A desktop solar tracker stands on this piece, which carries its turning stand and its controller board side by side. Datum: middle of the top face, x along the length.
- Stand: a flat plate held by M3 screws at (10, ±19.5) and (43, ±21.5), reaching 6 mm below the top face.
- Under that plate hang screw heads, 5.5 mm across and 3 mm high, at (12, ±6.5) and (34, ±15), and a motor, 22.8 × 12.4 mm, centred at (33.8, 0) and 2.5 mm deep.
- Board: M3 screws at (−50, −24.5), (−2, −24.5), (−35, 32.5) and (−7.5, 32.5), reaching 7.4 mm down. Its live pin tails end 1.6 mm above the top face. A spare motor lead must be stowed beneath it.
- Four stick-on feet, 8 mm across; it may also be screwed to a bench.
- Worst pose: centre of mass at x = 34, 47 mm above the desk. No tipping at 10°.
- Desk space 150 × 100 mm; dry rooms; 1,000 a year, without tooling.

The piece is flat, must insulate under live pins and has to hold eight M3 threads. I rout it from 8 mm cast acrylic. The stand's screws get 6 mm of thread, two diameters, and the board's 7.4 mm screws stay inside the thickness.

At 120 × 80 mm there is room for feet 48 mm from the middle, beside the corner holes. The centre of mass is then 14 mm inside them and 47 mm up, so it tips at about 17°.

Under the stand, a 39 × 20 mm slot and a 13 × 61 mm slot cross in one opening, which takes the motor's end and all four screw heads, with at least 0.75 mm round each head. A 37 × 59 mm window under the board stows the spare lead. The inside corners have radii of 2.5 and 6 mm, because a router cutter is round. Four 3.4 mm corner holes allow it to be screwed down.

The model, in CadQuery:

```python
"""Base. Origin in the middle of the underside, z up: the brief's datum, on the top face, lies at z = BASE_T."""

import cadquery as cq

M3 = 3
M3_LOOSE = 3.4
BASE_L, BASE_W, BASE_T, BASE_R = 120, 80, 8, 3
CORNER_INSET, CORNER_HOLE = 5, M3_LOOSE
CORNER_HOLES = [(sx * (BASE_L / 2 - CORNER_INSET), sy * (BASE_W / 2 - CORNER_INSET)) for sx in (-1, 1) for sy in (-1, 1)]
WINDOW_AT, WINDOW, WINDOW_R = (-24.5, -3.5), (37, 59), 6
HEAD_SLOT_X, HEAD_SLOT, SLOT_R = 3.5, (13, 61), 2.5  # room for the two screw heads at x = 34; the servo slot takes the two at x = 12
SERVO_SLOT_X, SERVO_SLOT = -1, (39, 20)
PAN_X = 28.5
FOOT_HOLES = [(x, s * y) for x, y in ((-18.5, 19.5), (14.5, 21.5)) for s in (-1, 1)]
BOARD_X = -26
BOARD_HOLES = [(-24, -24.5), (24, -24.5), (-9, 32.5), (18.5, 32.5)]
BASE_THREADS = [(PAN_X + x, y) for x, y in FOOT_HOLES] + [(BOARD_X + x, y) for x, y in BOARD_HOLES]

window = cq.Workplane("XY").center(*WINDOW_AT).rect(*WINDOW).extrude(BASE_T).edges("|Z").fillet(WINDOW_R)

opening = (
    cq.Workplane("XY")
    .center(PAN_X + HEAD_SLOT_X, 0)
    .rect(*HEAD_SLOT)
    .extrude(BASE_T)
    .union(cq.Workplane("XY").center(PAN_X + SERVO_SLOT_X, 0).rect(*SERVO_SLOT).extrude(BASE_T))
    .edges("|Z")
    .fillet(SLOT_R)
)

base = (
    cq.Workplane("XY")
    .rect(BASE_L, BASE_W)
    .extrude(BASE_T)
    .edges("|Z")
    .fillet(BASE_R)
    .cut(window)
    .cut(opening)
    .faces(">Z")
    .workplane(origin=(0, 0, 0))
    .pushPoints(CORNER_HOLES)
    .hole(CORNER_HOLE)
    .pushPoints(BASE_THREADS)
    .hole(M3)
)

result = base
```
